This is the last gear between a shredder's motor and its cutters, and it sits on the end of a cutter shaft.

Datum: the plane where the shaft's flats reach full depth; distances run outward.
- Shaft: 11.95 mm diameter with two flats 10 mm apart. A groove for a retaining clip starts at 11.6 mm.
- Driving pinion: module 1.5, 12 teeth, 20 degrees, profile shift +0.3, covering 0 to 12.6 mm, with its axis 40.5 mm away.
- Required reduction: 3.5:1.
- A second shaft, 30 mm away, ends 2 mm behind the datum and must not be touched.
- Torque: 30 N m at 29 rpm with a full load of paper; 60 N m in a jam.
- Greased, some paper dust.
- 100,000 a year.

With 30 N m at a pitch radius of 31.5 mm, the teeth carry 952 N, and twice that in a jam. That sets the width: I use all the room up to the clip, 11.5 mm, and the pinion covers all of it. With a form factor of 0.35 the tooth roots bear about 160 MPa, and 320 MPa in a jam.

The ratio and centre distance give 42 teeth of module 1.5 with a shift of -0.3, so the gear is 65.1 mm across. It reaches over the end of the second shaft, so both faces are flat and nothing projects behind the datum.

Heat-treated sintered steel suits it: teeth, rounded roots and bore all come from one pressing, with a single level. The bore is 12.1 mm with flats 10.1 mm apart. It gives the torque straight to the shaft's flats, with no key or keyway.

The flats bear more than the teeth. Each is 6.5 mm wide and presses on one half only, so the two forces stand about 3.3 mm apart: 9.2 kN each at 30 N m, on 3.3 x 11.5 mm. That is about 240 MPa even if evenly spread, and 490 MPa in a jam. Plain sintered steel yields at 300 to 400 MPa, and jams would beat the bore loose. So the gear is hardened and tempered after sintering, to a yield point of at least 700 MPa. That is 1.4 times the mean pressure in a jam, which leaves something for the outer edges of the flats, where the pressure is highest. The shaft's flats bear as much, so I ask its designer for the same yield point.

The model, in CadQuery:

```python
"""Output gear, of heat-treated sintered steel: the bore's flats need a yield point of at least 700 MPa."""

import math
import cadquery as cq

BORE = 12
FLATS = 10
OUTPUT_W = 11.5
STAGES = [(0.7, 8, 56, 0.4, 25), (1, 12, 46, 0.3, 0), (1.25, 12, 46, 0.3, 0), (1.5, 12, 42, 0.3, 0)]
THINNING = 0.08
ROOT_ROUND = 0.5  # modules: the sintered teeth have fully rounded roots, at least so high


def beside(centre, distance, angle):
    """The (x, y) of a point at a distance and angle from another."""
    return centre[0] + distance * math.cos(math.radians(angle)), centre[1] + distance * math.sin(math.radians(angle))


def tan(angle):
    return math.tan(math.radians(angle))


def teeth(module, count, shift=0):
    """The section of involute teeth of 20 degrees, with one on +x."""
    pitch = module * count / 2
    base, root, tip = pitch * math.cos(math.radians(20)), pitch + module * (shift - 1.25), pitch + module * (shift + 1)
    start = max(base, root + ROOT_ROUND * module)
    middle = (start + tip) / 2

    def involute(r):
        a = math.acos(base / max(r, base))
        return math.tan(a) - a

    def half(r):
        return math.degrees((math.pi / 2 + 2 * shift * tan(20) - THINNING) / count + involute(pitch) - involute(r))

    def at(r, side, k):
        return beside((0, 0), r, k * 360 / count + side * half(r))

    outline = cq.Workplane("XY").moveTo(*at(start, -1, 0))
    for k in range(count):
        outline = (
            outline.threePointArc(at(middle, -1, k), at(tip, -1, k))
            .lineTo(*at(tip, 1, k))
            .threePointArc(at(middle, 1, k), at(start, 1, k))
            .threePointArc(beside((0, 0), root, (k + 0.5) * 360 / count), at(start, -1, k + 1))
        )
    return outline.close()


def seat(length):
    """A bore with two flats."""
    return (
        cq.Workplane("XY")
        .circle(BORE / 2 + 0.05)
        .extrude(length)
        .intersect(cq.Workplane("XY").rect(2 * BORE, FLATS + 0.1).extrude(length))
    )


module, _, count, shift, _ = STAGES[3]

result = teeth(module, count, -shift).extrude(OUTPUT_W).cut(seat(OUTPUT_W))
```
